- Clockwise propeller, seen from above, for a toy quadcopter.
- Datum: rotor axis at the top of the driving gear's hub; z up.
- Shaft: 1.97 mm, ending at z 9.1, tapped for an M1.2 screw with a head 2.8 mm across and 0.9 mm thick. The owner changes propellers with a screwdriver.
- Drive: two dogs on the gear hub, together a bar 1.8 mm wide and 1.6 mm high.
- A body collar with a 6.3 mm bore surrounds the axis up to z 2. The body under the outer blades stays below z 4.
- Next rotor axes 95 mm away, with mirror-image propellers of the same size, which turn anticlockwise and fit the same shaft and dogs. Nothing above z 17.
- About 0.26 N of lift at 12,000 rpm for 2.1 mN m; 4.6 mN m when blocked.
- Hits walls, furniture and fingers.
- 200,000 a year.

Knocks choose the material: polypropylene bends and recovers where a stiffer plastic would chip. It moulds in one piece.

Two blades sweep 87.4 mm, which leaves 7.6 mm to the next disc. The widest chord is about 12 mm. Blade angle falls from 35° at the root to 12° at the tip, a pitch of roughly 55 mm over the outer half. Lift has still to be measured. At 12,000 rpm each blade of about 0.33 g pulls some 12 N, or about 2 MPa at its root.

The hub is 5.5 mm across, so its lower end turns freely in the collar. A slot 2 mm wide takes the dogs, so torque doesn't rely on the shaft fit. The 1.96 mm bore pushes onto the shaft over 5 mm and keeps the blades true.

The screw head sinks into a 3 mm well. The ledge there stands 0.04 mm above the shaft's end, so the head nips the hub and then stops on steel.

Without a mark, only the slant of the blades would tell this propeller from the anticlockwise one, which fits the same shaft. There that one would push down and tip the craft over at take-off. So each blade has a raised letter A on top, 3 mm high and 0.2 mm proud, 15 mm from the axis; one on each keeps the balance. A spare must bear the letter of the propeller it replaces, which the diagonally opposite rotor also shows. The anticlockwise propeller's designer is asked for a B of the same size in the same place.

The model, in FreeCAD:

```python
"""Propeller A. The top of the gear's hub, z 0 in the brief, is at z 32.5 here."""

import math
import FreeCAD as App
import Part
from FreeCAD import Vector

SIDES = (1, -1)
DRAFT = 1
CRUSH = 0.04  # by which the screw's head squeezes the hub
TOWER_Z = (18.3, 26.3)
WASHER = (2.1, 3.3, 0.2)
CLIP = (1.5, 4, 0.4)
WASHER_Z = TOWER_Z[0] - WASHER[2]
CLIP_Z = WASHER_Z - CLIP[2]
SHAFT_D = 1.97
SHAFT_Z = (CLIP_Z - 0.8, 41.6)
GEAR_TOP = 32.5
DOG_W, DOG_H, DOG_PLAY = 1.8, 1.6, 0.2
HUB_D, HUB_Z, HUB_EDGE, HUB_WELL = 5.5, (GEAR_TOP, 43.8), 0.9, 3
HUB_BORE, HUB_FIT, HUB_LEDGE, HUB_SLOT = SHAFT_D - 0.01, 5, SHAFT_Z[1] + CRUSH, DOG_H + 0.3
BLADE_Z, BLADE_LAND, CAMBER = 38.3, 0.6, 0.05
BLADE = [(1.7, 1.7, -1.5, 0, 35, 1.6, 0), (5, 3, -1.5, 0, 34, 1.5, 0), (9, 4.6, -2, 0, 31, 1.3, 0), (15, 5.9, -3.6, 0.4, 26, 1.1, 0),
         (22, 6.4, -4.9, 1.1, 21, 1, 0), (29, 6.2, -5.3, 2, 17, 1, 0), (36, 5.3, -5.1, 3, 14, 0.9, 0.06),
         (41.5, 4.2, -4.4, 3.8, 12, 0.9, 0.12), (43.1, 3.3, -3.6, 4, 12, 0.8, 0.13)]
# The letter A on each blade: distance of its foot from the axis, and its rise along z, which is 0.2 square to the blade
LETTER_FOOT, LETTER_RISE = 13.5, 0.23
# its outline and its eye: outward from the foot, across
LETTER = [(0, -1.4), (3, -0.35), (3, 0.35), (0, 1.4), (0, 0.85), (0.7, 0.6), (0.7, -0.6), (0, -0.85)]
LETTER_EYE = [(1.2, -0.43), (2.43, 0), (1.2, 0.43)]


def lean(length, degrees=DRAFT):
    return abs(length) * math.tan(math.radians(degrees))


def even(rows, count):
    """Rows at even steps, on curves that pass through the given ones and never overshoot them."""
    steps = [math.hypot(b[0] - a[0], max(abs(v - u) for u, v in zip(a[1:3] + a[4:6], b[1:3] + b[4:6]))) for a, b in zip(rows, rows[1:])]
    rates = [[(v - u) / h for u, v in zip(a, b)] for a, b, h in zip(rows, rows[1:], steps)]
    slopes = [rates[0], *([2 * p * q / (p + q) if p * q > 0 else 0 for p, q in zip(a, b)] for a, b in zip(rates, rates[1:])), rates[-1]]
    out = []
    for i in range(count):
        s, k = i * sum(steps) / (count - 1), 0
        while k < len(steps) - 1 and s > steps[k]:
            s, k = s - steps[k], k + 1
        t, h = s / steps[k], steps[k]
        out.append([(1 + 2 * t) * (1 - t) ** 2 * a + t * (1 - t) ** 2 * h * p + t * t * (3 - 2 * t) * b + t * t * (t - 1) * h * q
                    for a, b, p, q in zip(rows[k], rows[k + 1], slopes[k], slopes[k + 1])])
    return out


def turned(profile):
    """A solid of revolution about z from its outer profile (radius, z)."""
    points = [(0, profile[0][1]), *profile, (0, profile[-1][1]), (0, profile[0][1])]
    face = Part.Face(Part.makePolygon([Vector(r, 0, z) for r, z in points]))
    return face.revolve(Vector(0, 0, 0), Vector(0, 0, 1), 360)


def camber_point(row, u, hand):
    """A point of a blade's mean line; u runs from 0 at the trailing edge to 1 at the leading edge."""
    r, lead, trail, rise, angle, _, slant = row
    y = trail + (lead - trail) * u
    return Vector(r - slant * y, hand * y, BLADE_Z + rise + y * math.tan(math.radians(angle)) + 4 * CAMBER * (lead - trail) * u * (1 - u))


def spline(points, steps):
    curve = Part.BSplineCurve()
    curve.interpolate(Points=points, Parameters=steps)
    return curve.toShape()


def blade_section(row, hand):
    spots = [(0, 0), (0.1, 0.42), (0.3, 0.8), (0.6, 1), (0.8, 0.9), (0.93, 0.55), (1, 0)]  # along the chord, share of the thickness
    deep = row[5] / math.cos(math.radians(row[4]))
    top, under = ([camber_point(row, u, hand) + Vector(0, 0, s * (BLADE_LAND + (deep - BLADE_LAND) * f) / 2) for u, f in spots] for s in SIDES)
    steps = [float(u) for u, _ in spots]
    return Part.Wire([spline(top, steps), Part.makeLine(top[-1], under[-1]), spline(under, steps), Part.makeLine(under[0], top[0])])


def blade_rows():
    return even(BLADE, 24)


def letter():
    """The letter as a column as high as the hub; its head points outward."""
    low, top = HUB_Z
    outline, eye = (Part.Face(Part.makePolygon([Vector(LETTER_FOOT + x, y, low) for x, y in points + points[:1]])).extrude(Vector(0, 0, top - low))
                    for points in (LETTER, LETTER_EYE))
    return outline.cut(eye)


hand = -1

low, top = HUB_Z
propeller = turned([(HUB_D / 2 - lean(BLADE_Z - low), low), (HUB_D / 2, BLADE_Z), (HUB_D / 2 - lean(top - BLADE_Z), top)])
propeller = propeller.makeFillet(HUB_EDGE, [e for e in propeller.Edges if e.CenterOfMass.z > top - 0.01])

blade = Part.makeLoft([blade_section(row, hand) for row in blade_rows()], True, False, False, 8)
mark = blade.translated(Vector(0, 0, LETTER_RISE)).common(letter())  # the letter follows the blade's top
for shape in (blade, mark):
    for angle in (0, 180):
        propeller = propeller.fuse(shape.rotated(Vector(0, 0, 0), Vector(0, 0, 1), angle)).removeSplitter()

# the slot for the gear's dogs
slot_w = DOG_W + DOG_PLAY
propeller = propeller.cut(Part.makeBox(2 * HUB_D, slot_w, HUB_SLOT, Vector(-HUB_D, -slot_w / 2, low)))
propeller = propeller.cut(turned([(HUB_BORE / 2 + 0.25, low), (HUB_BORE / 2 + 0.2, low + HUB_SLOT), (HUB_BORE / 2, HUB_LEDGE - HUB_FIT), (HUB_BORE / 2, HUB_LEDGE),
                                  (HUB_WELL / 2, HUB_LEDGE), (HUB_WELL / 2 + 0.04, top)]))

result = propeller.removeSplitter()
Part.show(result)
```
